Test leads plug into a 600 V meter through two contacts, each at the bottom of a plastic well. Design the contact; 200,000 a year are needed.

Datum: the well's axis, with z = 0 at the well's floor and the meter's face at z −20.
- Plug: 4 mm pin inside an insulating shroud. The shroud needs the ring between the contact and the well, which is ø8.25 at the floor.
- Bare metal must start more than 5.5 mm below the face, beyond a test finger's reach.
- Floor: 2.5 mm thick, with a ø5.7 hole. The contact is fitted from behind.
- Rear case: two ribs end at z 3.7, centred 2.7 mm either side of the axis.
- Loads: 30 N pushing the plug in, and the pull when it is withdrawn. It must not turn.
- A wire is soldered on behind before fitting.

Every surface is round about one axis, so the contact is turned, bored and parted off in one set-up from free-cutting brass, then nickel plated.

The barrel is 5.2 mm outside with a 4 mm bore, which leaves 1.5 mm all round for the shroud. It is 13.5 mm long, so the metal starts 6.5 mm below the face, 1 mm beyond the finger's reach. The bore is 14 mm deep, and its mouth is chamfered 0.2 mm to guide the pin.

Behind the barrel a 5.8 mm knurled shank presses into the 5.7 mm hole and stops rotation. A 45° lead-in starts it straight. A head 7 mm across and 1 mm thick then lies against the back of the floor and takes the pull. When a plug is pushed in, the head meets the ribs after 0.2 mm, so the press fit does not have to hold 30 N alone. A 1.6 mm tail, 2.5 mm long, takes the soldered wire.

The model, in build123d:

```python
"""Input socket. Pressed in from behind with its lead on; its head lies between the two shells."""

from build123d import *

WELL_T = 2.5
SOCKET_D, SOCKET_L, SOCKET_BORE, SHANK_D = 5.2, 13.5, 4, 5.8  # the metal lies 6.5 deep, 1 beyond a test finger's reach
BORE_L, DRILL_POINT, SOCKET_EDGE, SOCKET_HEAD, SOCKET_TAIL = 14, 0.7, 0.2, (7, 1), (1.6, 2.5)
MIN, MID, MAX = Align.MIN, Align.CENTER, Align.MAX
ON, UNDER = (MID, MID, MIN), (MID, MID, MAX)

with BuildPart() as socket:
    Cylinder(SHANK_D / 2, WELL_T, align=ON)  # knurled against turning, with a lead-in
    Cone(SOCKET_D / 2, SOCKET_D / 2 + WELL_T, WELL_T, align=ON, mode=Mode.INTERSECT)
    Cylinder(SOCKET_D / 2, SOCKET_L, align=UNDER)
    with Locations((0, 0, WELL_T)):
        Cylinder(SOCKET_HEAD[0] / 2, SOCKET_HEAD[1], align=ON)
        Cylinder(SOCKET_TAIL[0] / 2, SOCKET_HEAD[1] + SOCKET_TAIL[1], align=ON)
    with Locations((0, 0, -SOCKET_L)):
        Cylinder(SOCKET_BORE / 2, BORE_L, align=ON, mode=Mode.SUBTRACT)
        with Locations((0, 0, BORE_L)):
            Cone(SOCKET_BORE / 2, 0, DRILL_POINT, align=ON, mode=Mode.SUBTRACT)
    chamfer(socket.edges().group_by(Axis.Z)[0], SOCKET_EDGE)

result = socket.part
```
